The upper end of each sheet in a patio roof needs a closure against rain blown in under the rubber flap above it.

Datum: the sheet's underside at its upper end, heights square to the sheet. The sheet is multiwall polycarbonate, 16 mm thick, with 0.2 mm tape over its end. The flap's underside crosses 24.6 mm above the datum, just beyond the sheet, and should be pressed lightly. A fixed ledge lies 10.5 mm below the datum. Rafters and cover strips leave 940 mm between them. Beyond the sheet's end there is 35 mm of room, of which the sheet needs 8 mm to grow.

The closure travels with the sheet and is put on by hand before the sheet is laid. It sees no load but wind, and temperatures from -15 to +45 °C. Five go into each canopy: 7,500 a year.

To travel with the sheet, the closure grips it like a clip. I extrude it in 6063-T6 aluminium, 0.8 mm thick, saw it to 935 mm and powder coat it. That leaves 2.5 mm at each side between the cover strips.

Two jaws reach 17 mm over the sheet. Drawn free, each bends inward by 0.45 mm near its tip, then flares out again as a lead-in. Treated as an 18 mm spring, a jaw sees 1.5 x 70,000 x 0.8 x 0.45 / 18² = 117 MPa when the sheet enters, below a yield of about 170 MPa.

The back stands 3 mm off the sheet's end, with a small rib between. It rises to 25.5 mm, so it presses the flap by 0.9 mm. Below, it runs 8 mm past the sheet and narrows the gap above the ledge to 2.5 mm.

The part in FreeCAD (millimetres):

```python
"""Head profile."""

import FreeCAD as App
import Part
from FreeCAD import Vector

SHEET_T = 16
SHEET_N = 97.5
RIM_T, RIM_LAP, RIM_ROOM, RIM_TAB = 0.8, 17, 3, 8  # condensation profiles
RIM_PLAY = 0.4
RIM_GRIP = 0.45
RIM_LEAD_IN = 2
HEAD_RIM = 935
COVER_TOP = 123


def bar(x0, z0, x1, z1):
    """A wall of a section, from corner to corner."""
    return Part.makeBox(x1 - x0, length, z1 - z0, Vector(x0, -length / 2, z0))


def outline(*points):
    """A polygon through the points, whichever way round they go."""
    corners = [Vector(x, -length / 2, z) for x, z in points]
    return Part.Face(Part.makePolygon(corners + corners[:1])).extrude(Vector(0, length, 0))


length = HEAD_RIM
top = COVER_TOP - SHEET_N

jaw = [(-RIM_ROOM, RIM_PLAY), (RIM_LAP - RIM_LEAD_IN, -RIM_GRIP), (RIM_LAP, RIM_PLAY)]

part = bar(-RIM_ROOM - RIM_T, -RIM_TAB, -RIM_ROOM, top)
for face, out in ((0, -1), (SHEET_T, 1)):
    part = part.fuse(
        outline(*[(x, face + out * z) for x, z in jaw], *[(x, face + out * (z + RIM_T)) for x, z in reversed(jaw)])
    )
part = part.fuse(bar(-RIM_ROOM, SHEET_T / 2, 0, SHEET_T / 2 + RIM_T))

result = part.removeSplitter()
Part.show(result)
```
